- The lower run of a cable chain must lie flat and straight inside a robot track's bed. This part carries and guides it.
- Datum: the centre of the cross member where the chain is anchored, on the chain's centre line. A second cross member lies at +925 mm. Both are 152.4 mm wide with level tops.
- M6 tapped holes: 88 mm either side of the centre line on both members, and 48 mm either side at the datum for the chain's end piece, which sits on top of this part.
- Chain: 140 mm wide, links 56 mm high, about 5 kg per metre with cables (estimate).
- Room: a terminal box ends at −723 mm and the bed's end plate begins at +1,200 mm. Side walls stand 162 mm and 232 mm from the centre line.
- Dry, with some chips. 40 a year.

The chain weighs little, but it has to lie flat across a gap of 925 − 152 = 773 mm between the members. A flat strip of 2.66 mm sheet would sag about 6 mm there. Turning up both edges cures that and also keeps the chain on its line.

So it is a channel in DC01 sheet, laser-cut and bent twice, with no tooling to pay for. It is 230 mm wide and 40 mm high outside. The 140 mm chain has about 42 mm free on each side, and the walls stand higher than half a link.

It is 1,270 mm long, from 75 mm behind the anchor to 5 mm short of the end plate, so the chain is carried up to the bed's end.

Six 7 mm holes match the M6 threads. Four hold the trough. Two let the chain's end piece be screwed through the floor into the cross member, so the chain's pull doesn't load the sheet.

CAD program (CadQuery, mm):

```python
"""Chain trough. The origin is at mid-length, under the floor: 560 mm from the brief's datum toward the end plate, which lies at +y."""

import cadquery as cq


def grid(xs, ys):
    return [(x, y) for x in xs for y in ys]


def row(count, pitch, middle=0):
    return [middle + pitch * (k - (count - 1) / 2) for k in range(count)]


BED_Y = 630
THIN = 2.66
FEET_Y = row(5, 925, BED_Y)
COVER_BEND = 5
TROUGH_PAIR = row(2, 176)
TROUGH_WIDE = 230
TROUGH_HIGH = 40
TROUGH_Y = (1480, 2750)
TROUGH_SCREWS = TROUGH_PAIR
CHAIN_SCREWS = row(2, 96)


def channel(wide, high, radius, z=0):
    """A bar along the trough, with its two lower edges rounded."""
    return (
        cq.Workplane("XY", origin=(0, 0, z))
        .box(wide, TROUGH_Y[1] - TROUGH_Y[0], high, centered=(True, True, False))
        .edges("|Y and <Z")
        .fillet(radius)
    )


middle = sum(TROUGH_Y) / 2
screws = (
    cq.Workplane("XY", origin=(0, -middle, 0))
    .pushPoints(grid(TROUGH_SCREWS, FEET_Y[3:]) + grid(CHAIN_SCREWS, FEET_Y[3:4]))
    .circle(7 / 2)
    .extrude(THIN)
)
trough = (
    channel(TROUGH_WIDE, TROUGH_HIGH, COVER_BEND + THIN)
    .cut(channel(TROUGH_WIDE - 2 * THIN, TROUGH_HIGH, COVER_BEND, THIN))
    .cut(screws)
)

result = trough
```
